Left wall of a tracked mower's frame; 500 a year, outdoors. Lengths run back from the frame's front end, heights from the floor, depths inward from the wall's outer face.

- Front cross beam: 50 long, 60 high, top at 340.
- Deck-lift pins, 12 mm: at 100 and 400, height 294.
- Track frame outside: M10 at 158, 218, 598 and 658, height 170.
- Drive gearbox outside: M8 at (647, 282), (543, 242), (641, 237) and (577, 213). Its 115 mm spigot and the motor pass inward at (568, 332).
- Electrical box behind: front face at 734, M8 40 deep at heights 250 and 314.
- Cover foot on top: M6 at 385, 14 deep.
- Lift actuator's lugs: on top at 314, from 4 to 24 deep, on a seat at height 340.
- Welded on inside: a 3 mm angle from 50 to 508, which closes the rail to a box 30 wide and 62 high, and two 6 mm ribs at 618 and 678, from height 144 to 294.
- Welded on outside: a 6 mm gusset at 216, behind the arch, from height 196 to 294.
- Load: 110 N m peak at a sprocket 90 mm outside the wall.

One folded plate, stiffened by the welded angle, ribs and gusset, can carry the track frame, gearbox, pivots and box without a separate frame. I take 4 mm S355, laser-cut, in a cold-forming grade that folds round one thickness.

- **Top flange:** 30 mm wide at height 340, it seats the lugs and the cover's foot. Its flat begins 8 deep, behind the bend, so the outer lug, 6 mm thick, overhangs it by 4 mm, and the lug's outer weld must fill a gap of up to 1.1 mm. It stops from 508 to 629, where the motor stands higher than the rail.
- **Motor opening:** 116 mm round and open at the top, it clears the 115 mm spigot.
- **Rear flange:** 52 mm wide, so that the box's bolts sit 12 mm from its edge. Below the box it tapers to 24 at the plate's lower edge, which leaves no notch in a loaded edge.
- **Front:** a tongue reaches forward under an open arch to the foremost track-frame bolt.
- **Holes:** 12.3 for the pins, 11 for M10, 9 for M8. The pivot holes are drilled after welding, in line with the rail's inner wall.

CAD program (CadQuery, mm):

```python
"""Left side plate. x = 0 lies 418 behind the frame's front end, z = 0 is the floor, and the finished plate's depth runs along +y from its outer face."""

import math
import cadquery as cq

CLEAR = {3: 3.4, 4: 4.5, 5: 5.5, 6: 6.6, 8: 9, 10: 11}
RIVET_NUT = {5: (7, 12, 4), 6: (9, 14, 6)}  # hole, length, depth at which the thread begins
FRAME_Y = 295
PLATE_T = 4
FRONT_X = -418
RAIL_TOP, RAIL_W, RAIL_H, RAIL_END, STUB_START = 340, 30, 62, 90, 211
BEAM_W = 50
PLATE_BOTTOM, ARCH_X, TONGUE_X, TONGUE_TOP = 140, -210, -305, 195
BOX_FLANGE = 52
BOX_FLANGE_FOOT = 24
MIDDLE_AXLE = -10
CARRIER_BOLTS, CARRIER_BOLT_Z = (-250, -190, 190, 250), 170
SPROCKET_X = 175
SPROCKET_Z = 267
MOTOR_R = 55
MOTOR_OFFSET = 70
MOTOR_LEAN = 21
GEARBOX_HOLES = ((56, -5), (-56, -5), (34, -45), (-34, -45))
PIVOTS, PIVOT_Z, PIVOT_D = (-318, -18), 294, 12
FOOT_SCREW = (-33, 281)
BOX_X = 316
BOX_BOTTOM = 225
BOX_BOLTS = [(255, z) for z in (250, 314)]


def polar(r, angle, about=(0, 0)):
    return (about[0] + r * math.cos(math.radians(angle)), about[1] + r * math.sin(math.radians(angle)))


def on_gearbox(u, v):
    """(x, z) of a point of the gearbox's mounting face; v runs from the output to the motor."""
    return polar(v, 90 + MOTOR_LEAN, polar(u, MOTOR_LEAN, (SPROCKET_X, SPROCKET_Z)))


def rounded(body, *corners):
    """Fillets the edges whose midpoints are given, each with its own radius."""
    for point, radius in corners:
        body = body.edges(cq.selectors.NearestToPointSelector(point)).fillet(radius)
    return body


MOTOR_AT = on_gearbox(0, MOTOR_OFFSET)


def make_left_side_plate():
    """Its outer face is y = 0. The top flange is the rail; the rear flange carries the box."""
    t, under, web_top, web_end = PLATE_T, RAIL_TOP - RAIL_H, RAIL_TOP - 2 * PLATE_T, BOX_X - 2 * PLATE_T
    rail_start, flange_top = FRONT_X + BEAM_W + 0.5, RAIL_TOP - 12

    corners = [(FRONT_X, RAIL_TOP, 4), (FRONT_X, under, 4), (ARCH_X, under - 6, 40), (ARCH_X, TONGUE_TOP, 30),
               (TONGUE_X, TONGUE_TOP, 25), (TONGUE_X, PLATE_BOTTOM, 25)]
    plate = (
        cq.Workplane("XZ")
        .polyline([(x, z) for x, z, _ in corners]
                  + [(web_end, PLATE_BOTTOM), (web_end, web_top), (rail_start - t, web_top), (rail_start - t, RAIL_TOP)])
        .close()
        .extrude(-t)
    )
    plate = rounded(plate, *[((x, t / 2, z), r) for x, z, r in corners])

    for start, end in ((rail_start, RAIL_END), (STUB_START, web_end)):
        rail = (
            cq.Workplane("YZ", origin=(start, 0, 0))
            .polyline([(0, web_top - 5), (0, RAIL_TOP), (RAIL_W, RAIL_TOP),
                       (RAIL_W, RAIL_TOP - t), (t, RAIL_TOP - t), (t, web_top - 5)])
            .close()
            .extrude(end - start)
        )
        middle = (start + end) / 2
        plate = plate.union(rounded(rail, ((middle, 0, RAIL_TOP), 2 * t), ((middle, t, RAIL_TOP - t), t)))

    flange = (
        cq.Workplane("XY", origin=(0, 0, PLATE_BOTTOM))
        .polyline([(web_end - 5, 0), (BOX_X, 0), (BOX_X, BOX_FLANGE),
                   (BOX_X - t, BOX_FLANGE), (BOX_X - t, t), (web_end - 5, t)])
        .close()
        .extrude(flange_top - PLATE_BOTTOM)
    )
    middle = (PLATE_BOTTOM + flange_top) / 2
    plate = plate.union(rounded(flange, ((BOX_X, 0, middle), 2 * t), ((BOX_X - t, t, middle), t)))

    plate = plate.cut(
        cq.Workplane("YZ", origin=(BOX_X, 0, 0))
        .polyline([(BOX_FLANGE, PLATE_BOTTOM), (BOX_FLANGE_FOOT, PLATE_BOTTOM), (BOX_FLANGE, BOX_BOTTOM)])
        .close()
        .extrude(-t)
    )  # it tapers on to the lower edge, with no notch

    for d, centres in (
        (2 * MOTOR_R + 6, [MOTOR_AT]),
        (PIVOT_D + 0.3, [(x, PIVOT_Z) for x in PIVOTS]),
        (7, [(FRONT_X + 12, 312), (FRONT_X + 31, 292)]),  # they vent the front beam
        (CLEAR[8], [on_gearbox(*p) for p in GEARBOX_HOLES]),
        (CLEAR[10], [(MIDDLE_AXLE + x, CARRIER_BOLT_Z) for x in CARRIER_BOLTS]),
    ):
        plate = plate.cut(cq.Workplane("XZ").pushPoints(centres).circle(d / 2).extrude(-t))

    plate = plate.cut(
        cq.Workplane("YZ", origin=(BOX_X, 0, 0))
        .pushPoints([(FRAME_Y - y, z) for y, z in BOX_BOLTS])
        .circle(CLEAR[8] / 2)
        .extrude(-t)
    )
    return plate.cut(
        cq.Workplane("XY", origin=(0, 0, RAIL_TOP))
        .center(FOOT_SCREW[0], FRAME_Y - FOOT_SCREW[1])
        .circle(RIVET_NUT[6][0] / 2)
        .extrude(-t)
    )


result = make_left_side_plate()
```
